Needed: 200 ceilings a year for the sample chamber of a surface tension meter. A wire hook hangs through it from a balance above, and two doors pivot under it. Positions are x, y in mm from the hook's axis, y to the rear.

1. Welded between side panels at x ±123.8 and behind a head front whose inner face is at y -119.8 out to x ±77.6, then slopes back at 35 degrees.
2. Side panels have rear notches at y 184.6 to 185.8, from x ±109 to ±116.2, 2.2 mm high.
3. Posts of 25 mm diameter pass at (±55, 163).
4. The hook, 15 mm wide in x, is lowered through.
5. Door bushes, 6 mm press seat, at (±103.1, 5.9). A 4 mm pin circles each at 10 mm: shut, it lies 4 degrees inboard of straight ahead. It must stop the door 100 degrees outward, with 78 N.
6. Rubber buffers stop the doors when shut: M4 studs at (±13.4, -108.1).
7. Wall liner: M3 at (±90, 140.5).

The roof locates the doors and ties the head together, so I make it a flat 2 mm steel DC01 plate: laser cut, welded in and powder coated, with the bush holes reamed to 6 mm.

Its front follows the head's three facets. The main sheet ends at y 145, ahead of the posts, and two arms run on to the rear, where 7 mm tabs enter the notches and set its height before welding.

An arc slot 4.4 mm wide beside each pivot clears the 4 mm pin by 0.2 mm a side. Its end stops the door at 100 degrees; 78 N on 4 x 2 mm is about 10 MPa. At the shut end it runs on by 5 degrees, so the rubber buffer stops the door and not the pin. The hook passes a 20 x 8 mm slot.

The part in CadQuery (millimetres):

```python
"""Roof. Ceiling of the chamber; an arc slot beside each pivot stops its door when open, and runs on past shut"""

from math import cos, degrees, radians, sin, tan
import cadquery as cq

HALF = 125
BACK = 187
SKIN = 1.2
PLATE = 2
INNER = HALF - SKIN
WALL_Y = 132
FACE_Y, FACE_HALF, FACET = -121, 78, 35
FLANGE = 16
LEDGE = 13
TAB_W = 7
LEDGE_Y = WALL_Y + LEDGE
LINER_SCREWS = [(x, WALL_Y + 8.5) for x in (-90, 90)]
CLEAR = {2: 2.4, 3: 3.4, 4: 4.5, 8: 9, 10: 10.5}
DOOR_R, DOOR_Y, DOOR_T = 106, -13, 5
DOOR_ANGLE = 86
TAIL = 31
CLAMP_L = 30
CLAMP_W = 14
CLAMP_WALL = 2.5
PIN_D = 4
PIN_PITCH = 10
BUSH_D = 6
SWING = 100
BUFFER_D = 10
BUFFER_ANGLE = 8
DOOR_AT = cq.Location((0, DOOR_Y, 0))
CLAMP_AT = cq.Location((0, 0, 0), (0, 0, 1), DOOR_ANGLE) * cq.Location(
    (TAIL - CLAMP_L / 2, CLAMP_W / 2 - CLAMP_WALL - DOOR_R, 0)
)
PIVOT = (DOOR_AT * CLAMP_AT * cq.Location((PIN_PITCH, 0, 0))).toTuple()[0]
PIVOTS = [(PIVOT[0], PIVOT[1]), (-PIVOT[0], PIVOT[1])]
BUFFER = (
    DOOR_AT
    * cq.Location((0, 0, 0), (0, 0, 1), BUFFER_ANGLE)
    * cq.Location((0, DOOR_T + BUFFER_D / 2 - DOOR_R, 0))
).toTuple()[0]
BUFFERS = [(BUFFER[0], BUFFER[1]), (-BUFFER[0], BUFFER[1])]
HANGER_SLOT = (20, 8)


def span(x0, y0, x1, y1):
    """A rectangle between two corners, as thick as the plate."""
    return (
        cq.Workplane("XY")
        .center((x0 + x1) / 2, (y0 + y1) / 2)
        .rect(abs(x1 - x0), abs(y1 - y0))
        .extrude(PLATE)
    )


def tabs(body):
    """Arms of the roof, whose tabs set it in the notches at the rear of the side panels"""
    for s in (-1, 1):
        body = body.union(span(s * (HALF - FLANGE), LEDGE_Y, s * (INNER - 3), BACK - 2 * SKIN))
        body = body.union(span(s * (HALF - FLANGE), LEDGE_Y, s * (HALF - FLANGE + TAB_W), BACK - SKIN))
    return body


def faceted(depth):
    """The line of the head's three facets, so far behind their outer face."""
    x = FACE_HALF - depth * tan(radians(FACET / 2))
    y = FACE_Y + depth + (INNER - x) * tan(radians(FACET))
    return [(-INNER, y), (-x, FACE_Y + depth), (x, FACE_Y + depth), (INNER, y)]


def around_pivot(r, angle):
    """A point at a radius and an angle about the first pivot."""
    return (PIVOT[0] + r * cos(radians(angle)), PIVOT[1] + r * sin(radians(angle)))


play, over = 0.2, 5
short = degrees(play / PIN_PITCH)

roof = (
    cq.Workplane("XY")
    .polyline(faceted(SKIN) + [(INNER, LEDGE_Y), (-INNER, LEDGE_Y)])
    .close()
    .extrude(PLATE)
    .edges("|Z")
    .edges("<Y")
    .fillet(2)
)
roof = (
    tabs(roof)
    .faces(">Z")
    .workplane(origin=(0, 0, 0))
    .slot2D(*HANGER_SLOT)
    .cutThruAll()
    .pushPoints(PIVOTS)
    .hole(BUSH_D)
    .pushPoints(LINER_SCREWS)
    .hole(CLEAR[3])
    .pushPoints(BUFFERS)
    .hole(CLEAR[4])
)

start = -90 + DOOR_ANGLE - 90 - over
end = start + over + SWING - short
middle = (start + end) / 2
outer = PIN_PITCH + PIN_D / 2 + play
inner = PIN_PITCH - PIN_D / 2 - play
track = (
    cq.Workplane("XY")
    .moveTo(*around_pivot(outer, start))
    .threePointArc(around_pivot(outer, middle), around_pivot(outer, end))
    .tangentArcPoint(around_pivot(inner, end), relative=False)
    .threePointArc(around_pivot(inner, middle), around_pivot(inner, start))
    .tangentArcPoint(around_pivot(outer, start), relative=False)
    .close()
    .extrude(PLATE)
)

result = roof.cut(track).cut(track.mirror("YZ"))
```
